- Joins the two crank pins of a small built-up crankshaft, and sets their throws half a turn apart. It turns at up to 180 rpm in fresh water.
- Datum: the crank's axis and the web's middle plane.
- One pin meets each face, 13 from the axis, on opposite sides. Each is 13.8 across and ends in a tenon 10.98 x 6.98 with 2 mm corners, 1.3 high, its long side along the radius.
- An M3 x 8 countersunk screw comes through the web into each pin's end, which is tapped 6.5 deep from the tenon's top.
- On each face runs a link's liner with a 20 mm flange, centred on the pin, with 0.1 of end play. The link itself sweeps across the rest of the face, 1.1 away.
- Torque: 0.55 N m running, 2 N m in a jam.
- Five a year.

Both faces guide a liner, so a plain disc does the job. The flange reaches 13 + 10 = 23 mm from the axis, and a 48 mm disc covers it. Stainless 303 suits fresh water and cuts freely; the disc is turned and parted from bar, then milled on each face.

A round spigot would let a pin turn, so each face has an 11 x 7 mm mortise. It is 1.5 mm deep for a 1.3 mm tenon, which makes the pin's shoulder seat first and keeps the throws square. The mortises lie half a turn apart, and the web works whichever face is forward.

Thickness is 4 mm. Behind each mortise 2.5 mm remains, of which the countersink takes 1.7 mm. The screw heads sit flush, because a head standing 1.1 mm proud would catch the passing link. An 8 mm screw then enters the pin by 5.3 mm.

CAD program (OpenSCAD, mm):

```openscad
// Middle web. A mortise in each face, half a turn apart: the throws are opposed whichever face is forward.

$fn = 96;

THROW = 13;  // from the crank's axis to each pin's axis
LEAD_IN = 0.3;
M3_CLEAR = 3.4;
M3_SINK_D = 6.72;  // ISO 10642 head
DISC_D = 48;
DISC_T = 4;
TENON_L = 11;
TENON_W = 7;
TENON_R = 2;
MORTISE_DEPTH = 1.5;

eps = 0.01;

module disc() {
    rotate_extrude($fn = 192)
        polygon([
            [0, -DISC_T / 2],
            [DISC_D / 2 - LEAD_IN, -DISC_T / 2],
            [DISC_D / 2, -DISC_T / 2 + LEAD_IN],
            [DISC_D / 2, DISC_T / 2 - LEAD_IN],
            [DISC_D / 2 - LEAD_IN, DISC_T / 2],
            [0, DISC_T / 2]
        ]);
}

// Hulls a child placed at each of the tenon's corner centres
module tenon_hull() {
    hull()
        for (x = [-1, 1], y = [-1, 1])
            translate([x * (TENON_L / 2 - TENON_R), y * (TENON_W / 2 - TENON_R), 0])
                children();
}

// Opens downwards at z = 0, with a chamfered mouth
module mortise() {
    translate([0, 0, -eps]) {
        tenon_hull()
            cylinder(h = MORTISE_DEPTH + eps, r = TENON_R);
        tenon_hull()
            cylinder(h = LEAD_IN + eps, r1 = TENON_R + LEAD_IN + eps, r2 = TENON_R);
    }
}

// Through the disc, with a 90 degree countersink in its upper face
module countersunk_hole() {
    sink_depth = (M3_SINK_D - M3_CLEAR) / 2;
    cylinder(h = DISC_T + 2 * eps, d = M3_CLEAR, center = true);
    translate([0, 0, DISC_T / 2 - sink_depth])
        cylinder(h = sink_depth + eps, r1 = M3_CLEAR / 2, r2 = M3_SINK_D / 2 + eps);
}

difference() {
    disc();
    for (turn = [0, 180])
        rotate([0, turn, 0])
            translate([THROW, 0, 0]) {
                translate([0, 0, -DISC_T / 2])
                    mortise();
                countersunk_hole();
            }
}
```
